A triac in a mains power regulator loses 5 W and needs cooling without a fan.

- The triac is an insulated TO-220, standing upright. Its M3 hole is 21 mm above the circuit board.
- The cooler stands on the same board, 1.6 mm thick, and has to hold itself there. Two 3.2 mm holes for M3 × 6 screws from below are 32 mm apart, symmetrical to the triac, 3 mm behind its mounting face.
- Room behind that face: 65 mm wide, 28 mm deep, 60 mm high.
- Air round it can reach 60 °C and moves only by its own warmth. The triac's case should stay below 110 °C.
- Quantity: 1,000 a year, with no tooling of its own.

The case may rise 50 K over the air for 5 W. I saw a 45 mm length from a finned 6063-T6 section, drill and tap it, and anodise it black so that it also radiates.

The section is 50 mm wide and 24 mm deep: a 6 mm spine with eight fins, each 2 mm thick and 18 mm long. The fins alone have 8 × 2 × 18 × 45 = 13,000 mm². At 8 W/m²K that is 5 / (0.013 × 8) = 48 K, and the spine's faces add a little more area. It is close, so it needs a test.

The fins stand upright with 4.9 mm between them, open at the back and top, so warm air can rise.

The spine's middle lies 3 mm behind the mounting face, just over the board's holes. They are tapped M3, 7 mm deep; the screws reach 4.4 mm in. With an even number of fins, the triac's M3 hole comes out between the middle two, so it can be drilled straight through.

The part in FreeCAD (millimetres):

```python
"""Heat sink."""

import FreeCAD as App
import Part
from FreeCAD import Vector

SINK_W, SINK_D, SINK_H, SPINE, FIN, FINS, SINK_Y, SINK_PITCH, SINK_TAP = 50, 24, 45, 6, 2, 8, 12, 32, 7
SINK_HOLES = [(x, SINK_Y + SPINE / 2) for x in (-SINK_PITCH / 2, SINK_PITCH / 2)]
TRIAC_Z = 21


def sink_section():
    comb = []
    for i in range(FINS):
        x = (SINK_W - FIN) / 2 - i * (SINK_W - FIN) / (FINS - 1)
        right, left = x + FIN / 2, x - FIN / 2
        comb += [Vector(right, SPINE), Vector(right, SINK_D), Vector(left, SINK_D), Vector(left, SPINE)]
    # the outer fins are flush with the ends of the spine, so no corner there
    points = [Vector(-SINK_W / 2, 0), Vector(SINK_W / 2, 0)] + comb[1:-1]
    return Part.Face(Part.makePolygon(points + points[:1]))


sink = sink_section().extrude(Vector(0, 0, SINK_H))
sink = sink.makeFillet(0.6, [e for e in sink.Edges if abs(e.BoundBox.ZLength - SINK_H) < 0.01])

for x, _ in SINK_HOLES:  # M3, for the board
    sink = sink.cut(Part.makeCylinder(1.5, SINK_TAP, Vector(x, SPINE / 2, 0)))
    sink = sink.cut(Part.makeCylinder(1.25, SINK_TAP + 2, Vector(x, SPINE / 2, 0)))

# M3, for the triac
sink = sink.cut(Part.makeCylinder(1.5, SINK_D + 2, Vector(0, -1, TRIAC_Z), Vector(0, 1, 0)))

result = sink
Part.show(result)
```
